Inside our hydraulic hammer, something must catch the tool when the arm presses it on the rock, and pass that force to the hammer's cylinder. One per hammer, 60 a year.

Datum is the joint between cylinder and front head, measured toward the tool.
- The cylinder's flat face lies at 0, round a mouth of 133 mm. A sleeve sits flush in that mouth. Its spigot, 119.9 mm in diameter, stands out by 20 mm and carries an O-ring for a 120 mm bore.
- The front head has a recess of 150.5 mm, 40 mm deep, then a 130 mm bore. A tool bush starts at 165 mm.
- The striker, 95 mm in diameter, comes down as far as 135 mm.
- The tool's head is 80 mm in diameter. Pushed home, it starts at 97 mm and is 50 mm long, followed by a 45° shoulder out to 99.6 mm.

The arm presses with 45 kN, and recoil shocks come on top, hundreds a minute. Grease is supplied just before the bush.

The tool's 45° shoulder wants a matching cone, which also centres it. The cone runs from 84 to 104 mm, between 149 and 159 mm from the datum. On about 2,250 mm² of projected contact, 45 kN is 20 MPa. That leaves room for the recoil.

Above the cone a short 84 mm neck clears the tool's head by 2 mm a side. It begins at 139 mm, 4 mm past the striker's lowest point. Above that the bore is 100 mm, so the striker never touches.

A flange of 150 × 40 mm fills the head's recess and bears on the cylinder's face, so the force goes straight up. Its 120 mm socket, 21 mm deep, takes the sleeve's spigot, with a 3 mm lead-in for the O-ring. The body fits the head's bore at 129.95 mm and ends 6 mm before the bush, which leaves the grease a space.

Repeated shocks call for 42CrMo4, turned from hollow bar and hardened right through. Both fits are ground in one holding, and inner corners have 0.8 mm radii.

CAD program (FreeCAD, mm):

```python
"""Thrust ring. Takes feed and recoil from the tool's shoulder, and passes them by its flange to the cylinder's face."""

import math
import FreeCAD as App
import Part
from FreeCAD import Vector

PLAY = 0.1
LEAD = 1
SHOULDER_R = 0.8
GAS_D = 120
CYLINDER_L = 500
SLEEVE_L = 95
SLEEVE_SPIGOT = 20
STRIKER_L = 630
LANDS = (230, 270, 330, 400)
STRIKER_Z = CYLINDER_L - SLEEVE_L - LANDS[3]
IMPACT = 38
TOOL_D = 100
HEAD_D = 80
HEAD_L = 50
STRIKE_Z = STRIKER_Z + STRIKER_L - CYLINDER_L - IMPACT  # in the front head, where the striker meets the tool
RING_FLANGE, RING_NECK, RING_LEDGE = (150, 40), 84, 10  # the thrust ring: diameter and length; bore round the tool's head, and its length
TOOL_BUSH_D = 130


def section(*points):
    """Half the section of a turned piece, from (diameter, z) points."""
    half = [Vector(d / 2, 0, z) for d, z in points]
    return Part.Face(Part.makePolygon(half + half[:1]))


def corners(part, *places):
    """The round edges of a turned piece at these (diameter, z)."""
    return [e for e in part.Edges if isinstance(e.Curve, Part.Circle)
            and any(math.dist((2 * e.Curve.Radius, e.Curve.Center.z), place) < 1e-3 for place in places)]


RING_SEAT = STRIKE_Z + HEAD_L + (RING_NECK - HEAD_D) / 2  # where its cone begins
RING_L = RING_SEAT + (TOOL_D + 4 - RING_NECK) / 2

(flange, thick), d, socket, ledge = RING_FLANGE, TOOL_BUSH_D - PLAY / 2, SLEEVE_SPIGOT + 1, RING_SEAT - RING_LEDGE
seat = section((GAS_D + 2 * LEAD, 0), (flange - 2 * LEAD, 0), (flange, LEAD), (flange, thick - LEAD), (flange - 2 * LEAD, thick), (d, thick), (d, RING_L - LEAD),
               (d - 2 * LEAD, RING_L), (TOOL_D + 4, RING_L), (RING_NECK, RING_SEAT), (RING_NECK, ledge), (TOOL_D, ledge), (TOOL_D, socket), (GAS_D, socket), (GAS_D, 3))
seat = seat.revolve(Vector(0, 0, 0), Vector(0, 0, 1), 360)
seat = seat.makeFillet(SHOULDER_R, corners(seat, (d, thick), (TOOL_D, ledge), (GAS_D, socket)))

result = seat
Part.show(result)
```
